- Job: carries two rollers on a crank arm and pushes a slide sideways with its front tip.
- Datum: the arm's front face; z to the rear. The arm is 4 mm thick with a 6 mm bore.
- Rollers: bearings 5 x 13 x 4 mm. One runs in a lifting yoke from z -5 to -1, the other in a cam groove from z 21.5 to 25.5. Their inner rings are 7.6 mm across outside.
- Slide: a 5.12 mm gap between two steel pins, to be entered as far as z -10.5.
- Loads at peak drive torque on the groove's straight parts: 87 N sideways on the rear roller, 174 N up or down on the front one.
- The pin must not turn or shift in the arm.
- Greased, indoors.
- 150 a year.

One stepped pin keeps both rollers and the tip on a single axis, which three separate pieces would not.

It goes into the arm from the rear, so everything ahead of the arm must pass the 6 mm bore. The arm's seat is 6.04 mm, a firm press fit, with a 7.5 mm shoulder behind it. That thicker part continues to the rear roller and stops it by its inner ring only.

The highest stress is at the arm: 87 N x 19.5 mm on a 6 mm section gives about 78 MPa, low for C45. Both roller seats are 5.005 mm for a light press. The tip is 4.99 mm, so the front roller slides over it, up a 1 mm taper and onto its seat; it also leaves 0.13 mm in the slide's gap.

All steps are round and 36 mm long together, so the pin is turned, then blackened, which adds almost nothing to the fits.

CAD program (OpenSCAD, mm):

```openscad
// Crank pin.

$fn = 96;

ROLLER_FIT = 0.005;
RING_FIT = 0.01;
FORCE_FIT = 0.04;
LEAD = 0.4;  // lead-in chamfer
RAMP = 1;    // taper up to a bearing's seat
CAM_Y = [93, 105];
ROLLER = [5, 13, 4];  // 695
ARM_Y = 72;
ARM_T = 4;
YOKE_Y = 67;
YOKE_T = 4;
CRANK_PIN_Y = 61.5;

d = ROLLER[0];
yoke = YOKE_Y - ARM_Y;
cam = CAM_Y[0] + 0.5 - ARM_Y;

bottom = CRANK_PIN_Y - ARM_Y;
top = cam + ROLLER[2];
ring_r = (d - RING_FIT) / 2;
roller_r = (d + ROLLER_FIT) / 2;
force_r = (d + 1 + FORCE_FIT) / 2;
collar_r = (d + 2.5) / 2;

rotate_extrude()
    polygon([
        [0, bottom],
        [ring_r - LEAD, bottom],
        [ring_r, bottom + LEAD],
        [ring_r, yoke - RAMP],
        [roller_r, yoke],
        [roller_r, yoke + YOKE_T],
        [force_r, yoke + YOKE_T],
        [force_r, ARM_T],
        [collar_r, ARM_T],
        [collar_r, cam],
        [roller_r, cam],
        [roller_r, top - LEAD],
        [roller_r - LEAD, top],
        [0, top]
    ]);
```
